The lever of a hand pump needs a handle that one person can work at full pressure with no more than 450 N.

At its foot it stands in a cast socket: a plain round seat, 20.2 mm in diameter and 30 mm deep. The lever's pivot is 17 mm below the seat's floor. Full pressure takes 153 Nm about that pivot, before friction. A 3 mm spring pin, held in the socket, crosses the seat 8 mm above its floor, in line with the user's push. It is there to stop the handle pulling out, not to carry the pumping load.

At the top, a rubber grip with a 19 mm bore is stretched over the end. It is 98 mm long and its closed end is 3 mm thick. Paint must not jam the seat.

Length follows from the hand force. At 440 mm, the middle of the grip is 394 mm above the seat's floor and 411 mm from the pivot. Then 153 Nm needs 373 N, which leaves 77 N for friction.

C45 tube, 20 mm outside with a 5 mm wall, fits the seat with 0.2 mm of play and stretches the grip by 1 mm. The worst section is at the socket's mouth, 364 mm below the hand. Even 450 N gives only 164 Nm / 736 mm³ = 222 MPa there, against a yield of 430 MPa.

The tube is sawn, faced and chamfered 1 mm at both ends, so it enters the seat and does not cut the grip. The cross hole is 3.5 mm for a 3 mm pin. The handle can settle against its seat without loading the pin, so the seat takes the bending. It is painted black except where it enters the socket.

The part in build123d (millimetres):

```python
"""Handle."""

from build123d import *

HANDLE_D, HANDLE_WALL, HANDLE_L = 20, 5, 440
HANDLE_PIN_AT = 8
HANDLE_PIN_HOLE = 3.5
UP = (Align.CENTER, Align.CENTER, Align.MIN)
TO_RIGHT = Rot(0, 90, 0)


def handle_blank():
    with BuildPart() as handle:
        Cylinder(HANDLE_D / 2, HANDLE_L, align=UP)
        chamfer(handle.edges().filter_by(GeomType.CIRCLE), 1)
        Hole(HANDLE_D / 2 - HANDLE_WALL)
    return handle.part


with BuildPart() as handle:
    add(handle_blank())
    with Locations(Pos(0, 0, HANDLE_PIN_AT) * TO_RIGHT):
        Hole(HANDLE_PIN_HOLE / 2)

result = handle.part
```
